- Job: last gear of the drive that swings a pair of arms on a tracked robot. It drives the arms through a friction clutch, which must be able to slip.
- Clutch: a 40 mm sleeve carries the gear. Flat linings, 58 mm across, close on it from both sides. The sleeve has room for a wheel 11 mm thick.
- Slip torque: 45 N m. Normal peak: 35 N m.
- Pinion: 18 teeth, module 1.25, 11 mm wide, hardened, with a dry lubricant film. Its axis is 45 mm away, and 45.07 mm when the arm's axle is moved to tension a belt.
- Speed: 5.3 rpm, back and forth through 150 degrees.
- The linings must stay free of grease.
- 100 needed a year.

At 45 mm centres an 18-tooth pinion needs a 54-tooth gear. Its pitch radius is 33.75 mm, so at slip the teeth carry 45 / 0.03375 = 1,330 N.

The gear is turned and hobbed from 42CrMo4. The teeth are hardened because they run without grease, on the pinion's dry film alone.

There is no keyway and no hub. The linings grip two plain faces, and the gear must turn on the sleeve when they slip. The bore is ground to 40.05 mm, a running fit. The blank is a flat ring 10 mm thick, which leaves 1 mm of the sleeve's room and lies 0.5 mm inside the pinion's teeth at each side. Between bore and tooth roots 12 mm of metal remain.

Each tooth gap is cut 0.1 mm wider than half the pitch. The 0.07 mm that the centres grow only adds a little play, so the mesh never binds.

The model, in CadQuery:

```python
"""Flipper gear. No keyway: the clutch's linings grip its faces, so it runs without grease, against the pinion's dry film."""

import math
import cadquery as cq

LEAD_IN = 0.5  # chamfer on bores, spigots and shaft ends
MODULE = 1.25
BACKLASH = 0.1
PIVOT_TEETH = 54
GEAR_W = 10
CLUTCH_SLEEVE = 40


def polar(r, degrees):
    return r * math.cos(math.radians(degrees)), r * math.sin(math.radians(degrees))


def tooth_gap(teeth, face):
    """One gap of a 20 degree involute spur gear, about +x."""
    pitch = MODULE * teeth / 2
    base, tip, root = pitch * math.cos(math.radians(20)), pitch + MODULE, pitch - 1.25 * MODULE

    def involute(r):
        a = math.acos(base / r)
        return math.degrees(math.tan(a) - a)

    def half(r):
        return math.degrees((math.pi * MODULE / 2 + BACKLASH) / 2 / pitch) - involute(pitch) + involute(r)

    beyond = tip + 0.2
    middle = (root + tip) / 2
    return (
        cq.Workplane("XY")
        .moveTo(*polar(root, -half(root)))
        .threePointArc(polar(middle, -half(middle)), polar(beyond, -half(beyond)))
        .lineTo(*polar(beyond, half(beyond)))
        .threePointArc(polar(middle, half(middle)), polar(root, half(root)))
        .close()
        .extrude(face)
    )


def gear(teeth, face, bore):
    blank = (
        cq.Workplane("XY")
        .circle(MODULE * (teeth / 2 + 1))
        .circle(bore / 2)
        .extrude(face)
        .edges(cq.selectors.RadiusNthSelector(0))
        .chamfer(LEAD_IN)
    )
    gap = tooth_gap(teeth, face).val()
    gaps = (
        cq.Workplane("XY")
        .polarArray(0, 180 / teeth, 360, teeth)  # a tooth stands on +x
        .eachpoint(lambda loc: gap.moved(loc))
    )
    return blank.cut(gaps)


result = gear(PIVOT_TEETH, GEAR_W, CLUTCH_SLEEVE + 0.05)
```
